In a car's brake master cylinder, this ring seals a sliding piston while the brake is applied. It lets fluid in from the tank when the piston returns.

- Sits still in a bore groove of 27.5 mm diameter, 4.5 mm wide. The datum is the groove's rear wall; pressure comes from the front.
- The piston is 22.14 mm across. Behind the datum the bore is 22.6 mm, open to the tank.
- At rest a piston waist 0.7 mm deep lies under the ring, its floor from 1.26 to 3.86 mm ahead of the datum. A 25° ramp rises behind it. The piston moves forward, and the ring must shut the passage after 1.4 to 2.1 mm.
- On a fast return, fluid must pass forward from behind the ring.
- 100 bar in use, 150 bar proof; DOT 4 fluid, −40 to 120 °C.
- 600,000 a year.

The ring has to seal one way and leak the other, so its two lips do different jobs. It is compression moulded in EPDM, which stands DOT 4, at 80 Shore A, which is not enough by itself for the gap behind it.

The inner lip's edge stands 2.0 mm ahead of the heel and is 0.3 mm smaller in radius than the piston. It hangs 0.4 mm clear in the waist, and the ramp meets it after 1.6 mm. At 100 bar the rubber closes in on the piston. The gap behind the ring is (22.6 − 22.14) / 2 = 0.23 mm a side, and 80 Shore A bears about 0.1 mm there, so bare rubber would be nibbled away and leak. The heel is therefore recessed for a split PTFE backing ring of 22.2 mm bore, 24.2 mm outside diameter and 0.8 mm thickness. This lies on the groove's wall and leaves the rubber a gap of only (22.2 − 22.14) / 2 = 0.03 mm a side. At rest the piston's ramp still leaves over 0.1 mm open inside it, and on a fast return the fluid lifts it off the wall with the rubber. It is fitted after the rubber, coiled small, and opens into the recess. Ahead of the recess the rubber's bore is 22.6 mm, which clears the piston until pressure comes.

The outer lip is free and 0.3 mm oversize in radius. Pressure spreads it; flow from behind folds it in. A crown makes the ring 4.2 mm wide, which leaves 0.3 mm of float. When the ring moves forward, twelve 3 mm notches in the crown keep a way open for the fluid. Both lips end in a 0.3 mm flat, which gives the mould a clean edge.

The part in CadQuery (millimetres):

```python
"""Pressure seal. Drawn free, with its heel at z = 0. On a fast return it moves forward onto its notched crown, and fluid passes behind the heel and over the outer lip."""

import cadquery as cq

BORE = 25.4 * 7 / 8
GROOVE_D = 27.5
SEAL_W, SEAL_LIP, SEAL_WEB, SEAL_EDGE, SEAL_NOTCHES, NOTCH_W = 4.2, 3.6, 1.3, 2, 12, 3
LIP_FLAT = 0.3
LIP_SQUEEZE = 0.3
BACKING_D, BACKING_T = 24.2, 0.8  # recess in the heel for a split PTFE backing ring of 22.2 bore
PISTON_D = BORE - 0.09


def section(*corners):
    """A half section through corners (r, z), to revolve about z."""
    return cq.Workplane("XZ").polyline(corners).close()


r, rim, lip, edge = PISTON_D / 2, GROOVE_D / 2, SEAL_LIP, SEAL_EDGE + LIP_FLAT

notches = (
    cq.Workplane("XY")
    .polarArray(r, 0, 360, SEAL_NOTCHES)
    .rect(SEAL_W, NOTCH_W)
    .extrude(SEAL_W)
)
crown = (
    section((r + 0.35, edge), (r + 1.25, edge), (r + 1.2, SEAL_W), (r + 0.4, SEAL_W))
    .revolve(360, (0, 0, 0), (0, 1, 0))
    .cut(notches)
)

# the two corners at the foot of the groove between the lips are rounded
web_corners = cq.selectors.BoxSelector((-1, -1, SEAL_WEB - 0.1), (1, 1, SEAL_WEB + 0.1))
seal = (
    section((r + 0.25, BACKING_T), (BACKING_D / 2, BACKING_T), (BACKING_D / 2, 0),
            (rim - 0.4, 0), (rim + LIP_SQUEEZE, lip - LIP_FLAT), (rim + LIP_SQUEEZE, lip), (rim - 0.5, lip),
            (rim - 0.95, SEAL_WEB), (r + 1.25, SEAL_WEB), (r + 1.25, edge),
            (r - LIP_SQUEEZE, edge), (r - LIP_SQUEEZE, SEAL_EDGE), (r + 0.25, SEAL_EDGE - 0.9))
    .revolve(360, (0, 0, 0), (0, 1, 0))
    .edges(web_corners)
    .fillet(0.2)
    .union(crown)
)

result = seal
```
